Please design the loose top lid of a round household robot. It hides the dust bin and main switch, and the owner lifts it off daily with a fingertip. Measure from the robot's centre, x to its left and y to its rear, and up from the deck that the lid lies on. The deck's recess is 325 mm across, inside a rim 2.7 mm high. Three pockets in the deck, 9.5 mm across and 2.5 mm deep, have a 6 mm magnet flush in their floors, at (-152, -4), (152, -4) and (-44, 138). A push button, 14 × 8 mm with round ends, comes up at (0, -150). A finger notch 28 mm wide starts at y 157 and runs out to the rear. The bin's cover lies 0.4 mm under the deck's level. Stay under 4 mm above the deck. Indoor use; 300,000 a year.

The lid must find its place by itself, stay put and come off with one finger. It is a flat PC-ABS disc, 324 mm across and 3 mm thick, injection moulded. That leaves 0.5 mm all round in the recess and puts the top 0.3 mm above the rim.

Three bosses, 9 mm across, reach 2.4 mm down into the deck's pockets, each with a 6 × 2 mm magnet glued in a seat open below. The magnets face the deck's own across 0.1 mm, for the most pull from small magnets. Since the three places aren't symmetrical, the lid seats only one way round.

The underside is otherwise flat, because the bin's cover is only 0.4 mm away. At the rear the edge overhangs the notch by 5 mm, enough for a fingertip. The button's opening has 0.3 mm of play all round. The top edge has a 1 mm radius, and a shallow dish 26 mm across marks the top. The gate sits on the edge, where the rim hides it.

CAD program (OpenSCAD, mm):

```openscad
// Lid. z counts from the floor that the robot works on, so the deck that the lid lies on is at z = 75.5.

$fn = 96;
eps = 0.01;

DRAFT = 1;
LEAD_IN = 0.3;
GLUE_GAP = 0.08;
DECK_Z = 73;
DECK_TOP = 75.5;
LID_R = 162;
LID_T = 3;
LID_DISH = [97, -60];
LID_DISH_D = 26;
LID_MAGNETS = [[-152, -4], [152, -4], [-44, 138]];
MAGNET_D = 6;
LID_MAGNET_T = 2;
BUTTON_AT = [0, -150];
BUTTON_SIZE = [14, 8];

top = DECK_TOP + LID_T;
top_r = 1;
dish_depth = 0.7;
post_end = DECK_Z + 0.1;

module plate() {
    rotate_extrude($fn = 360)
        polygon(concat(
            [[0, DECK_TOP], [LID_R, DECK_TOP]],
            [for (a = [0 : 5 : 90]) [LID_R - top_r + top_r * cos(a), top - top_r + top_r * sin(a)]],
            [[0, top]]
        ));
}

module dish() {
    r = LID_DISH_D / 2;
    rotate_extrude()
        polygon([[0, top - dish_depth], [r - 3, top - dish_depth], [r, top], [r, top + eps], [0, top + eps]]);
}

module button_outline(grow = 0) {
    half = (BUTTON_SIZE[0] - BUTTON_SIZE[1]) / 2;
    translate(BUTTON_AT)
        hull()
            for (x = [-half, half])
                translate([x, 0])
                    circle(d = BUTTON_SIZE[1] + 2 * grow);
}

// A post under the lid that narrows downward by the draft.
module post(d, z0, z1) {
    translate([0, 0, z1])
        cylinder(h = z0 - z1 + eps, r1 = d / 2 - (z0 - z1) * tan(DRAFT), r2 = d / 2 + eps * tan(DRAFT));
}

// A straight seat for what is pressed or glued in, with a lead-in at the mouth.
module seat(d, mouth, floor_z) {
    r = d / 2;
    rotate_extrude()
        polygon([
            [0, mouth - eps], [r + LEAD_IN, mouth - eps], [r + LEAD_IN, mouth],
            [r, mouth + LEAD_IN], [r, floor_z], [0, floor_z]
        ]);
}

difference() {
    union() {
        plate();
        for (at = LID_MAGNETS)
            translate(at)
                post(MAGNET_D + 3, DECK_TOP, post_end);
    }

    translate(LID_DISH)
        dish();

    translate([0, 0, DECK_TOP - eps])
        linear_extrude(LID_T + 2 * eps)
            button_outline(0.3);

    for (at = LID_MAGNETS)
        translate(at)
            seat(MAGNET_D + GLUE_GAP, post_end, post_end + LID_MAGNET_T);
}
```
